The foot joins a welded box, which holds a welding spindle, to the flat steel plate below it. Take the middle of the box's front face as datum, with y pointing forward. The box is 450 mm wide and runs back to y = -480; its front wall is 20 mm thick and its other walls 12 mm. The spindle pushes the box backward with 5.9 kN, up to 600 mm above the plate. The box must return to the same alignment after removal. Cables rise through an opening in the plate at x = -120 to 110, y = -280 to -160, and a drive 215 x 240 mm across goes into the box from below. The foot may extend to x = ±300 and from y = -520 to 150. We build 60 boxes a year.

The push tips the box about its rear edge with 5,900 x 0.6 = 3.5 kN m, so the foot needs bolts well forward and a stiff rim. I use 25 mm S235 plate, laser-cut, welded under the walls and then faced to 20 mm.

It projects 28 mm all round. Seven M10 bolts sit 15 mm outside the walls, where a key reaches them from above. The two front bolts take about 2.7 kN each, which bends the rim only lightly. Two 10 mm dowel holes at x = ±120, y = 15 restore the alignment.

A 380 x 400 mm window with 30 mm corners passes the drive and clears the cable opening. It still leaves at least 20 mm of plate inside every wall. Welding pulls the plate out of flat, so the underside is faced, and the holes drilled and reamed, after stress relief.

The part in CadQuery (millimetres):

```python
"""Head foot. Its origin lies on its top face, straight below the middle of the box's front face."""

import cadquery as cq

CLEARANCE = {3: 3.4, 4: 4.5, 5: 5.5, 6: 6.6, 8: 9, 10: 11, 12: 13.5, 16: 17.5}  # ISO 273 medium
PLATE = 20

HEAD_W = 450
HEAD_DEPTH = 480
FOOT_MARGIN, FOOT_WINDOW = 28, (380, 400)
FOOT_BOLTS = [(x, y) for x in (-240, 0, 240) for y in (15, -240, -495) if x or y < -HEAD_DEPTH]
FOOT_DOWELS, DOWEL = [(-120, 15), (120, 15)], 10


def window(width, depth, radius):
    return (
        cq.Workplane("XY")
        .center(0, -HEAD_DEPTH / 2)
        .rect(width, depth)
        .extrude(-PLATE)
        .edges("|Z")
        .fillet(radius)
    )


def make_head_foot():
    return (
        window(HEAD_W + 2 * FOOT_MARGIN, HEAD_DEPTH + 2 * FOOT_MARGIN, 3)
        .cut(window(*FOOT_WINDOW, 30))
        .copyWorkplane(cq.Workplane("XY"))
        .pushPoints(FOOT_BOLTS)
        .hole(CLEARANCE[10])
        .copyWorkplane(cq.Workplane("XY"))
        .pushPoints(FOOT_DOWELS)
        .hole(DOWEL)
    )


result = make_head_foot()
```
